Please design the large gear of a robot's first reduction. Datum: its lower face, z up. It stands on a bought sleeve with a spigot 130 across and 4 high, and six M8 threads on a 152 circle. A pinion of module 2.5 with 26 teeth drives it at 4:1, at centres of 162.5; the pinion's teeth reach from z −2 to 28. A 6824 ball bearing (120 × 150 × 16) steadies the gear, its inner ring starting at z 34. The housing's roof lies at z 34 too. A fixed tube of 95 passes through the middle. Peak torque is 500 N m, reversing, at up to 660 rpm in grease. One per robot, 200 a year.

A ratio of 4:1 at 162.5 centres gives 104 teeth and a pitch radius of 130. The peak tooth force is 500 / 0.13 = 3.85 kN. On a face 26 wide, with a form factor of 0.45, that bends the teeth at about 132 MPa. The pinion overlaps by 2 mm at each side, so small errors in height don't matter.

I turn the blank from 42CrMo4, hob it and induction-harden the teeth. Pilot and bearing seat are ground, because they set how true the gear runs.

The roof is only 8 above the gear's face, where a cap screw's head would rub. The six M8 screws are therefore countersunk. A hub rises to a shoulder of 126 at z 34 and a seat of 120 for the bearing, which ends 1 mm short of the ring's far side. The bore of 108 clears the tube by 6.5 all round.

The part in CadQuery (millimetres):

```python
"""Centre gear."""

import math
import cadquery as cq

BEARING_FIT = 0.012  # of a ball bearing on its shaft (k5)
CLEARANCE = 9  # M8, ISO 273, medium
SUNK_HEAD = 17.92  # M8, ISO 10642


def polar(radius, angle):
    return (radius * math.cos(math.radians(angle)), radius * math.sin(math.radians(angle)))


B6824_D, B6824_WIDTH = 120, 16  # ball bearing 6824-2RS C3
MODULE = 2.5
GEAR_TEETH = 104
BACKLASH = 0.12
GEAR_ROOF, GEAR_UNDER, GEAR_WIDTH = 484, 450, 26
SLEEVE_BORE = 108
SLEEVE_PILOT = 130
SLEEVE_CIRCLE = 152
EDGE = 0.5

TIP_R = MODULE * (GEAR_TEETH + 2) / 2
SHOULDER_R = 126 / 2
SEAT_R = (B6824_D + BEARING_FIT) / 2
BORE_R = SLEEVE_BORE / 2
PILOT_R, PILOT_DEPTH = SLEEVE_PILOT / 2, 5
SHOULDER_TOP = GEAR_ROOF - GEAR_UNDER
HEIGHT = SHOULDER_TOP + B6824_WIDTH - 1


def gear_gap(teeth, width):
    """What a 20 degree hob takes from the blank between two teeth, centred on +x."""
    pitch = MODULE * teeth / 2
    base, root, tip = pitch * math.cos(math.radians(20)), pitch - 1.25 * MODULE, pitch + MODULE + 0.5

    def involute(r):
        angle = math.acos(min(base / r, 1))
        return math.tan(angle) - angle

    def half_gap(r):
        return math.degrees((math.pi * MODULE / 2 + BACKLASH) / (2 * pitch) + involute(r) - involute(pitch))

    middle = (2 * root + tip) / 3
    return (
        cq.Workplane("XY")
        .moveTo(*polar(root, -half_gap(root)))
        .threePointArc(polar(middle, -half_gap(middle)), polar(tip, -half_gap(tip)))
        .lineTo(*polar(tip, half_gap(tip)))
        .threePointArc(polar(middle, half_gap(middle)), polar(root, half_gap(root)))
        .close()
        .extrude(width)
    )


# half section of the turned blank, (radius, height)
blank = (
    cq.Workplane("XZ")
    .polyline([
        (TIP_R - EDGE, 0),
        (TIP_R, EDGE),
        (TIP_R, GEAR_WIDTH - EDGE),
        (TIP_R - EDGE, GEAR_WIDTH),
        (SHOULDER_R, GEAR_WIDTH),
        (SHOULDER_R, SHOULDER_TOP - EDGE),
        (SHOULDER_R - EDGE, SHOULDER_TOP),
        (SEAT_R, SHOULDER_TOP),
        (SEAT_R, HEIGHT - EDGE),
        (SEAT_R - EDGE, HEIGHT),
        (BORE_R + EDGE, HEIGHT),
        (BORE_R, HEIGHT - EDGE),
        (BORE_R, PILOT_DEPTH + EDGE),
        (BORE_R + EDGE, PILOT_DEPTH),
        (PILOT_R, PILOT_DEPTH),
        (PILOT_R, EDGE),
        (PILOT_R + EDGE, 0),
    ])
    .close()
    .revolve(360, (0, 0, 0), (0, 1, 0))
)

# a tooth is centred on +x
gap = gear_gap(GEAR_TEETH, GEAR_WIDTH).val()
gaps = (
    cq.Workplane("XY")
    .polarArray(0, 180 / GEAR_TEETH, 360, GEAR_TEETH)
    .eachpoint(lambda loc: gap.moved(loc))
)

gear = (
    blank.cut(gaps)
    .copyWorkplane(cq.Workplane("XY", origin=(0, 0, GEAR_WIDTH)))
    .polarArray(SLEEVE_CIRCLE / 2, 0, 360, 6)
    .cskHole(CLEARANCE, SUNK_HEAD, 90)
)

result = gear
```
